Needed: the coupling between a mower's blade motor and its plastic blade disc, 30,000 a year. Heights are from the shaft's end, upward toward the motor.

- Shaft: 10 mm, with one flat 4.2 mm from the axis over the last 16 mm; M5 thread in its end, 13 mm deep.
- Disc: 3 mm thick, top face at −1 mm, centre hole 18.2 mm, three holes of 4.5 mm on a 30 mm circle. It must come off from below while the hub stays on the shaft.
- Above: a fixed guard with its underside at +13.3 mm and a 22 mm hole. Three screw heads on a 40 mm circle hang down to +10.2 mm.
- Torque 0.14 N m, peak 0.28 N m, at 2,900 rpm; the disc must run true.
- Wet grass and fertiliser.

The hub must centre the disc, drive it and resist rust. Turned from 42 mm stainless bar, more than half the metal would become chips. At 30,000 a year I press and sinter it, which also forms the flatted bore without broaching.

The bore is 10.06 mm with its flat, and holds 15 mm of shaft. At peak torque the flat's edge carries about 0.28 / 0.0027 = 104 N, which is little for steel. The bore is blind: a 3 mm floor with a 5.3 mm hole lets an M5 screw draw the hub hard onto the shaft's end, so its height needs no setting.

A flange, 42 mm across and 6 mm thick, gives the disc a broad seat and stays 5 mm below the guard's screw heads. An 18 mm spigot reaches 2 mm into the disc and centres it. Above the flange the boss stays 18 mm across, 2 mm clear of the guard's hole all round.

Three M4 holes are drilled and tapped after sintering, because pressing cannot form threads.

The model, in OpenSCAD:

```openscad
// Blade hub. z points up toward the motor, and the shaft's end lies at z = 11.

$fn = 96;
eps = 0.01;

CASE = 3;  // thickness of the hub's floor
BLADES = 3;
DISC_TOP = 10;
HUB_D = 42;
HUB_T = 6;
HUB_BOSS_D = 18;
HUB_FOOT = 8;
HUB_TOP = 26;
HUB_PCD = 30;
HUB_PLAY = 0.06;
HUB_SCREW_HOLE = 5.3;
SPINDLE_D = 10;
SPINDLE_FLAT = 4.2;
SPINDLE_END = HUB_FOOT + CASE;  // the screw draws the hub's floor onto the shaft's end

module bore(d, z0, z1) {
    translate([0, 0, z0])
        cylinder(d = d, h = z1 - z0);
}

// The blade motor's shaft, with its one flat.
module flatted_bore(grow, z0, z1) {
    translate([0, 0, z0])
        linear_extrude(z1 - z0)
            intersection() {
                circle(d = SPINDLE_D + grow);
                translate([-SPINDLE_D, -SPINDLE_D])
                    square([SPINDLE_D + SPINDLE_FLAT + grow / 2, 2 * SPINDLE_D]);
            }
}

difference() {
    union() {
        bore(HUB_D, DISC_TOP, DISC_TOP + HUB_T);
        bore(HUB_BOSS_D, HUB_FOOT, HUB_TOP);
    }
    flatted_bore(HUB_PLAY, SPINDLE_END, HUB_TOP + eps);
    bore(HUB_SCREW_HOLE, HUB_FOOT - eps, SPINDLE_END + eps);
    for (k = [0 : BLADES - 1])
        rotate([0, 0, 60 + 360 * k / BLADES])
            translate([HUB_PCD / 2, 0, 0])
                bore(4, DISC_TOP - eps, DISC_TOP + HUB_T + eps);  // M4
}
```
